Two of these hang a 2.2 kg blower under the sheet-metal top of a cooker hood, one on each side, so each carries about 11 N and the hum of a fan at about 1,400 rpm. From the point where the underside of the top plate meets the plane of the blower's boss ends, two 8 mm bosses with pilot holes for 3.5 mm tapping screws lie 30.2 mm down and 32 mm either side of centre, and the plate has 4.2 mm holes for screws driven from above, 8.5 mm outward and 55 mm either side. A foam gasket between blower and plate ends 7.5 mm inward of the bosses and must stay clear; the need is 60,000 a year.

An angle joins the two faces most simply: one leg flat on the boss ends, one flat under the plate. The static load is small, so stiffness and thread decide the gauge. I use 1.5 mm galvanised DX51D, which gives a 3.5 mm tapping screw, with its 1.3 mm pitch, a full turn of thread.

- The upright leg is 37 mm deep and has 4.2 mm clearance holes for the screws into the bosses.
- The top leg turns outward, away from the gasket, and is 19 mm wide. Its 2.9 mm pilots take the screws from above, so no nut has to be held inside the box. Pilots of 2.6 mm, which suit sheet of about 0.8 mm, would be 0.3 mm too small: in 1.5 mm steel the screw would drive hard and might shear.
- At 130 mm long it leaves 10 mm beyond each top screw.

At 60,000 a year a progressive die pays: it pierces the holes and forms the one bend. The parts are then tumbled to take off the burrs.

CAD program (CadQuery, mm):

```python
"""Blower bracket."""

import cadquery as cq

SHEET = 0.8
STRAP = 1.5
PILOT = 2.9  # for a 3.5 mm tapping screw in 1.5 mm steel
CLEAR = 4.2
BOX_TOP = 300
FAN_Z = 161
SCROLL_HALF = 70
SCROLL_WALL = 2.5
BOSS_H = 13
BOSS_V = 108
BOSS_PITCH = 64
SCROLL_SIDE = SCROLL_HALF + SCROLL_WALL
BRACKET_X = SCROLL_SIDE + BOSS_H
BLOWER_SCREW_PITCH = (188, 110)

SIDES = (-1, 1)
BRACKET_SEATS = [(s * BOSS_PITCH / 2, FAN_Z + BOSS_V - BOX_TOP + SHEET) for s in SIDES]


def pierce(plane, points, d):
    return cq.Workplane(plane).pushPoints(points).circle(d / 2).extrude(4, both=True)


# Hangs the scroll from the top plate
t = STRAP
bracket = (
    cq.Workplane("XZ")
    .moveTo(0, -37)
    .lineTo(0, -2 * t)
    .tangentArcPoint((2 * t, 0), relative=False)
    .lineTo(19, 0)
    .lineTo(19, -t)
    .lineTo(2 * t, -t)
    .tangentArcPoint((t, -2 * t), relative=False)
    .lineTo(t, -37)
    .close()
    .extrude((BLOWER_SCREW_PITCH[1] + 20) / 2, both=True)
    .cut(pierce("YZ", BRACKET_SEATS, CLEAR))
    .cut(pierce("XY", [(BLOWER_SCREW_PITCH[0] / 2 - BRACKET_X, s * BLOWER_SCREW_PITCH[1] / 2) for s in SIDES], PILOT))
)

result = bracket
```
